In a hollow robot joint, this part carries the output's rotation back through the motor to an encoder, and shields the cables inside it from the spinning rotor.

Datum: the rear face of the output hub's web, positive to the rear.
- Hub: a 15.05 mm bore from -5 to 0.
- Rotor: it surrounds the part with a 20 mm bore and turns at up to 3,000 rpm.
- Encoder ring: 15.98 mm bore, 3 mm wide, its front face at 113.5 mm. It must pull off rearward for service.
- Bearing 6802, 15 x 24 x 5 mm: from 117.5 to 122.5 mm, where the part must end.

Two power cores of 3.3 mm and a 3 mm signal cable run through it and twist with the joint. The only torque is the drag of bearing and cables. Two joints per robot use it, 120 a year.

With 20 mm of rotor bore around it, an 18 mm tube leaves 1 mm all round, enough that it never touches the rotor. The bore is 13 mm, which lets the three cables lie loosely and twist.

So the blank is drawn 6061 tube, 18 x 2.5 mm, and only the ends are turned. The whole part is 127.5 mm long. In front a 15 mm journal, 5 mm long, is glued into the hub up to a shoulder, which fixes the length without a gauge. Drag torque is tiny, so glue is enough.

At the rear the diameters step down in the order in which things go on: 16 mm for the encoder ring, a light press against its own shoulder, then 14.98 mm for the bearing to slide over. The ring thus comes off over the bearing's seat. Both seats are cut in one chucking, so the ring runs true to the bearing.

The model, in build123d:

```python
"""Large hollow shaft. Here z points to the front and z = 0 is the reducer's seat: the brief's datum lies at z = 23, and its positive way is -z."""

import math
from types import SimpleNamespace
from build123d import *

PILLAR = 5
RING_T = 3
EASE = 0.4
LARGE = SimpleNamespace(
    name="large", rear="large", flange_d=115, flange_t=9, flange_pcd=102, thread=4, body=90, depth=27.5, out_z=21, in_z=-33.5, bore=29, shaft=35, out_d=76, out_pcd=57, out_turn=0, in_d=42, in_pcd=35.5, in_thread=3,
    ring_d=116, ring_l=16, taper=6, waist=104, rear_d=116, length=113, rear_bore=96, neck=83, ledge=-58, plate_pcd=90, cap_pcd=106, cap_end=-131, cap_edge=8,
    port_z=-58, port_d=100, port_face=68, port_bore=88, port_depth=14, port_core=76, port_thread=5, port_pin=(3, 8), slot=(-58, -90, 18, 43.5),
    stator=85, stack=13, stack_z=-50, windings=5.5, air_gap=63, rotor_bore=51, coils=18, magnets=20, seat_z=-54.5, bearing=(25, 37, 7), inner_ring=28.8, wave=(36.6, 32, 0.4), collar=28.5, spindle_bore=20,
    plate_flange=5, plate_t=11.5, brake_d=70, brake_t=14, brake_pcd=62, hollow=(18, 16, 15, 13), tail_bearing=24, skirt=112, seal=102, pocket=72, web=7, lift=3, out_pin=(4, 10), tube=90,
    board_d=92, board_bore=18, board_pcd=82, notch=(35.5, 28), flange_screw=16, out_screw=12, rotor_screw=25, brake_screw=35, port_screw=12)
SMALL = SimpleNamespace(
    name="small", rear="small", flange_d=84, flange_t=7, flange_pcd=74, thread=3, body=64, depth=28.5, out_z=20, in_z=-35.5, bore=19, shaft=24, out_d=54, out_pcd=40, out_turn=0, in_d=32, in_pcd=25.5, in_thread=3,
    ring_d=86, ring_l=13, taper=4, waist=78, rear_d=86, length=107, rear_bore=70, neck=58, ledge=-56, plate_pcd=64, cap_pcd=79, cap_end=-128, cap_edge=6,
    port_z=-45, port_d=70, port_face=53, port_bore=60, port_depth=12, port_core=50, port_thread=4, port_pin=(2, 6), slot=(-50, -69, 13, 30.5),
    stator=60, stack=10, stack_z=-49, windings=4.5, air_gap=44, rotor_bore=33, coils=18, magnets=20, seat_z=-51.5, bearing=(17, 26, 5), inner_ring=19.9, wave=(25.6, 21.4, 0.3), collar=19, spindle_bore=13,
    plate_flange=4, plate_t=9.5, brake_d=56, brake_t=12, brake_pcd=48, hollow=(12, 11, 10, 8), tail_bearing=19, skirt=82, seal=74, pocket=47, web=6, lift=3, out_pin=(3, 8), tube=70,
    board_d=66, board_bore=12, board_pcd=56, notch=(27.5, 18), flange_screw=12, out_screw=10, rotor_screw=20, brake_screw=30, port_screw=10)
SHOULDER = SimpleNamespace(**vars(LARGE) | dict(
    name="shoulder", flange_d=147, flange_t=11, flange_pcd=132, thread=5, body=115, depth=32.5, out_z=25, in_z=-39.5, bore=36, shaft=44, out_d=97, out_pcd=72, out_turn=15, in_d=54, in_pcd=45, in_thread=4,
    ring_d=148, ring_l=14, taper=38, waist=108, length=125, ledge=-70, cap_end=-143, port_z=-60, port_face=84, slot=(-70, -97, 18, 43.5),
    stator=100, stack=15, stack_z=-56.5, windings=6, air_gap=75, rotor_bore=62, coils=24, magnets=28, seat_z=-60.5, skirt=144, seal=130, pocket=56, web=9, lift=5, flange_screw=20, out_screw=16))
for j in (LARGE, SMALL, SHOULDER):
    j.shoulder = j.out_z + j.lift  # the next housing seats here on the output hub
    j.seal_z = j.out_z - 7.5
    j.bearing_z = j.ledge - 1 - j.bearing[2]
    j.brake_z = j.ledge - j.plate_t
    j.reader_z = j.brake_z - j.brake_t
    j.tail_z = j.reader_z - 16  # the end of the hollow shaft and of its bearing
    j.carrier_z = j.tail_z - 1
    j.board_z = j.carrier_z - PILLAR
    j.journal, j.brake_seat, j.brake_flats, j.ring_seat = j.bearing[0] + 0.012, j.bearing[0] - 0.2, j.bearing[0] - 1.2, j.bearing[0] - 1.5
    j.port = Plane((j.port_face, 0, j.port_z), x_dir=(0, 0, 1), z_dir=(-1, 0, 0)).location  # on the port's face, looking in


def outline(points, plane=Plane.XY):
    """A face through points (u, v) or (u, v, corner radius)."""
    with BuildSketch() as sketch:
        with BuildLine():
            Polyline(*[p[:2] for p in points], close=True)
        make_face()
        for u, v, *r in points:
            if r and r[0]:
                fillet(sketch.vertices().sort_by_distance((u, v, 0))[0], r[0])
    return plane * sketch.sketch.face()


def eased(profile, size=EASE):
    """A turned profile (diameter, z), with its square outer corners broken."""
    points = [Vector(d / 2, z) for d, z in profile]
    turn = math.copysign(1, sum(a.X * b.Y - b.X * a.Y for a, b in zip(points, points[1:] + points[:1])))
    out = []
    for a, b, c in zip(points[-1:] + points, points, points[1:] + points[:1]):
        u, v = (b - a).normalized(), (c - b).normalized()
        square = u.cross(v).Z * turn > 0.99 and b.X > 0 and min((b - a).length, (c - b).length) > 2.2 * size
        out += [b - u * size, b + v * size] if square else [b]
    return [(round(2 * p.X, 3), round(p.Y, 3)) for p in out]


def spin(profile, mode=Mode.ADD):
    revolve(outline([(d / 2, z) for d, z in profile], Plane.XZ), Axis.Z, mode=mode)


def hollow_shaft_profile(j):
    """In front it is glued into the hub up to a shoulder; behind, it takes the encoder ring against a shoulder and runs in a bearing."""
    (d, seat, journal, bore), top, ring = j.hollow, j.out_z + j.web, j.reader_z - 7
    front = [(bore, top), (journal, top), (journal, j.out_z + 2), (d, j.out_z + 2)]
    return eased([*front, (d, ring), (seat, ring), (seat, ring - RING_T - 0.5), (journal - 0.02, ring - RING_T - 0.5), (journal - 0.02, j.tail_z), (bore, j.tail_z)], 0.2)


j = LARGE

with BuildPart() as shaft:
    spin(hollow_shaft_profile(j))

result = shaft.part
```
